Five motor leads must pass a spinning rotor and end as a plug for the driver board. Design the piece that keeps them apart. Axes: z rearward along the motor's axis, x radially outward.

- Rotor: 86.8 mm across, back at z 22.5, rear edge chamfered 0.5 mm; stay 0.5 mm clear.
- Drum wall: radius 47.75, free from y -4 to 16.5. Epoxy bedding ends at z 14.
- Rear plate: inner face z 26.8, outer 28. From z 23 its rim stands inside the drum wall, at radius 47, with a lug at y 16. Window 18.7 x 5.2 with round ends, long side along y, centred at x 27.5, y 6. A 2.2 mm hole at x 21.5, y 6.
- Leads rise at radius 46.4, then run inward at z 25.5. Three of 1.5 mm at y -0.9, 3.5, 12.8; two of 0.6 mm at y 6.9, 9.4.
- Pins at x 27.5: barbed feet 2.8 mm (phases) and 1.4 mm, 4.4 mm long, ending at z 29.

It carries 48 V at up to 100 °C and takes the push of plugging. Quantity: 1,500 a year.

The leads need an insulating wall in a gap of a few millimetres, with exact pin holes. Glass-filled, flame-retardant PBT gives both and stands the heat; moulding forms trough, plug and holes in one piece.

The trough is open toward the drum wall and the rear plate, so leads are laid in from outside and the plate becomes its lid. Its wall is 1.1 mm thick over the rotor and follows the leads' bend, about 0.7 mm from the rotor's corner. Down the side it thins to 0.85 mm, because the face toward the rotor leans 3° for the mould halves to shut along it.

The plug, 18.5 x 5 mm, fills the window with 0.2 mm of play and stands 1 mm out of it. Slots lead each wire to its pin. A tab beside the plug has a 3 mm hole for a threaded M2 insert, so a screw through the plate takes the push when the board is plugged in, and keeps the guide off the rotor. When the board is unplugged, the shoulder round the plug bears on the plate's inner face and takes the pull.

The model, in CadQuery:

```python
"""Lead guide. A trough between leads and rotor, lidded by the rear plate; its inner end holds the pins and stands through the plate as the motor's plug."""

import math
import cadquery as cq

THICKNESS = 38.5
COVER_H = 10.5
Z_REAR = THICKNESS - COVER_H
LEAD_IN = 0.3
PLATE_FLOOR = 1.2
Z_PLATE_ROOM = Z_REAR - PLATE_FLOOR
LEAD_BEND = 4.5
LEAD_OUT_R = 46.4
Z_LEAD_REAR = 25.5
BEND_R = LEAD_OUT_R - LEAD_BEND
Z_REAR_BEND = Z_LEAD_REAR - LEAD_BEND
Z_BEDDING = 14
GUIDE_W, GUIDE_R, GUIDE_BEND, GUIDE_T, CHEEK_T, GUIDE_CORNER, DRAFT = 19.2, 46.8, 2.5, 1.1, 1.4, 0.4, 1
SHUT_OFF = 3                                   # the draft of the guide's face toward the rotor, along which its mould shuts
PLUG_AT = (27.5, 6)
PLUG_W = 5
PLUG_L = 18.5
PLUG_SHOULDER = 0.5
Z_PLUG_END = 29
PHASE_YS, SENSOR_YS = (-0.9, 3.5, 12.8), (6.9, 9.4)    # the uneven row keys the plug
PHASE_PIN, SENSOR_PIN = (2, 2.8, 1.6), (0.8, 1.4, 1)    # pin; its foot and its socket; the slot for its lead
Z_FOOT = Z_REAR_BEND + GUIDE_BEND + GUIDE_T
GUIDE_SCREW_AT = (21.5, PLUG_AT[1])
TAB_W = 6.4
INSERT_D = 3


def polar(r, angle):
    return r * math.cos(math.radians(angle)), r * math.sin(math.radians(angle))


def rotor_room(bend, draft):
    """All that lies inside a bend of this radius over the rotor's rear corner, with draft toward the front."""
    out, up = polar(bend, draft)
    r, z = BEND_R + out, Z_REAR_BEND + up
    mid_out, mid_up = polar(bend, (draft + 90) / 2)
    return (
        cq.Workplane("YZ")
        .moveTo(BEND_R, Z_REAR_BEND + bend)
        .lineTo(0, Z_REAR_BEND + bend)
        .lineTo(0, Z_BEDDING)
        .lineTo(r + (z - Z_BEDDING) * math.tan(math.radians(draft)), Z_BEDDING)
        .lineTo(r, z)
        .threePointArc((BEND_R + mid_out, Z_REAR_BEND + mid_up), (BEND_R, Z_REAR_BEND + bend))
        .close()
        .revolve(180, (0, 0, 0), (0, -1, 0))
    )


def flared_block(start, length, width, height):
    """A block that runs in x from the middle of its end at start, and widens upward by half the draft on each side."""
    growth = 2 * height * math.tan(math.radians(DRAFT / 2))
    return (
        cq.Workplane("XY", origin=(start[0] + length / 2, start[1], start[2]))
        .rect(length, width)
        .workplane(offset=height)
        .rect(length + growth, width + growth)
        .loft()
    )


(x, y), half = PLUG_AT, PLUG_W / 2 + PLUG_SHOULDER
height = Z_PLATE_ROOM - Z_BEDDING

trough = (
    flared_block((x + half, y, Z_BEDDING), GUIDE_R, GUIDE_W - 2 * CHEEK_T, height)
    .cut(rotor_room(GUIDE_BEND + GUIDE_T, DRAFT))
    .edges()
    .filter(lambda e: e.Center().x < GUIDE_R and Z_BEDDING + 0.1 < e.Center().z < Z_PLATE_ROOM - 0.1
            and (abs(e.Center().y - y) > GUIDE_W / 2 - CHEEK_T - 0.1 or e.Center().x < x + half + 0.1))
    .fillet(GUIDE_CORNER)
)

low, high = y - GUIDE_W / 2, y + GUIDE_W / 2
tab = (
    cq.Workplane("XY", origin=(x, y, Z_BEDDING))
    .slot2D(2 * (x - GUIDE_SCREW_AT[0]) + TAB_W, TAB_W)
    .extrude(height, taper=DRAFT / 2)
)
plug = (
    cq.Workplane("XY", origin=(x, y, Z_PLATE_ROOM))
    .slot2D(PLUG_L, PLUG_W, 90)
    .extrude(Z_PLUG_END - Z_PLATE_ROOM)
)
guide = (
    cq.Workplane("XY", origin=(0, 0, Z_BEDDING))
    .moveTo(x - half, low)
    .lineTo(math.sqrt(GUIDE_R**2 - low**2), low)
    .threePointArc((GUIDE_R, 0), (math.sqrt(GUIDE_R**2 - high**2), high))
    .lineTo(x - half, high)
    .close()
    .extrude(height, taper=DRAFT / 2)
    .union(tab)
    .edges()
    .filter(lambda e: abs(e.Center().x - x + half) < 0.2 and e.BoundingBox().zlen > GUIDE_T)
    .fillet(3 * GUIDE_CORNER)
    .cut(rotor_room(GUIDE_BEND, SHUT_OFF))
    .cut(trough)
    .union(plug)
    .edges(">Z")
    .chamfer(LEAD_IN)
)

for (_, foot, slot), ys in ((PHASE_PIN, PHASE_YS), (SENSOR_PIN, SENSOR_YS)):
    for pin_y in ys:
        guide = guide.cut(flared_block((x, pin_y, Z_FOOT), PLUG_W, slot, Z_PLUG_END - Z_FOOT))
    sockets = (
        cq.Workplane("XY", origin=(0, 0, Z_FOOT))
        .pushPoints([(x, pin_y) for pin_y in ys])
        .circle(foot / 2)
        .extrude(Z_PLUG_END - Z_FOOT)
    )
    guide = guide.cut(sockets)

guide = guide.cut(cq.Workplane("XY").moveTo(*GUIDE_SCREW_AT).circle(INSERT_D / 2).extrude(THICKNESS))

result = guide
```
